Upright M20 nylon bolts fasten level cross bars under two booms that slope by 2.5 degrees. Nuts and bars need a square seat, which is your part's job. Coils that sense metal are close by, so no metal.

Bars and booms are both 40 mm wide box sections with flat faces. In two places the part fills the gap between a bar's top and the boom's sloping underside, which is 6.0 mm on the bolt's axis. In four more it lies on the boom's sloping top, under a nut 30 mm across; up to 9 mm of height is free there. Each joint carries about 150 N at launch besides the bolt's own clamping. Sea water. With six on each vehicle, we need 72 a year.

The gap fixes the height in two places and leaves it free in the other four, so one wedge can serve all six. Turned over, the same slope lies on the boom's top and gives the nut a level face.

It is a 40 x 40 block, as wide as the boxes, so it bears on their side walls and not just on the thin face between them. It is 6.0 high on the bolt's axis. Over 40 mm a slope of 2.5 degrees makes 1.7, so it runs from 5.1 to 6.9. The hole is 21, for an M20 bolt.

Acetal is not metal, holds its thickness in water and mills cleanly. The slope is faced on an angle plate.

The model, in build123d:

```python
"""Taper pad."""

import math
from build123d import *

UNDER = (Align.CENTER, Align.CENTER, Align.MAX)
CLEAR = {2.5: 2.9, 3: 3.4, 4: 4.5, 5: 5.5, 6: 6.6, 8: 9, 10: 11, 20: 21}
BOX = 40
BOOM_FOOT = (-440, 182)
BOOM_ANGLE = -2.5
COIL_BAR_X = (-715, -1610)
COIL_BAR_Z = 148
COIL_BAR_TOP = COIL_BAR_Z + BOX / 2


def centre_z(foot, angle, x):
    """The height of a boom's centre line at x."""
    return foot[1] + (x - foot[0]) * math.tan(math.radians(angle))


def half_depth(angle):
    return BOX / 2 / math.cos(math.radians(angle))


def boom_face(x, side):
    """The height of the boom's top (1) or underside (-1) at x."""
    return centre_z(BOOM_FOOT, BOOM_ANGLE, x) + side * half_depth(BOOM_ANGLE)


def outline(*corners, plane=Plane.XY):
    """A closed sketch through corners (x, y). A third number rounds that corner or, if negative, chamfers it."""
    area = sum(a[0] * b[1] - a[1] * b[0] for a, b in zip(corners, corners[1:] + corners[:1]))
    with BuildSketch(plane) as s:
        Polygon(*[c[:2] for c in corners[::1 if area > 0 else -1]], align=None)
        for x, y, size in (c for c in corners if len(c) > 2 and c[2]):
            corner = s.vertices().sort_by_distance((x, y))[0]
            fillet(corner, size) if size > 0 else chamfer(corner, -size)
    return s.sketch


def holes(places, d, depth):
    with Locations(*places):
        Cylinder(d / 2, depth, align=UNDER, mode=Mode.SUBTRACT)


SPACER_HEIGHTS = [boom_face(x, -1) - COIL_BAR_TOP for x in COIL_BAR_X]
TAPER_PAD = SPACER_HEIGHTS[0]
height = TAPER_PAD

rise = BOX / 2 * math.tan(math.radians(BOOM_ANGLE))
with BuildPart() as p:
    extrude(outline((-BOX / 2, 0), (BOX / 2, 0), (BOX / 2, height + rise), (-BOX / 2, height - rise), plane=Plane.XZ), BOX / 2, both=True)
    holes([Pos(0, 0, height + 2)], CLEAR[20], height + 2)

result = p.part
```
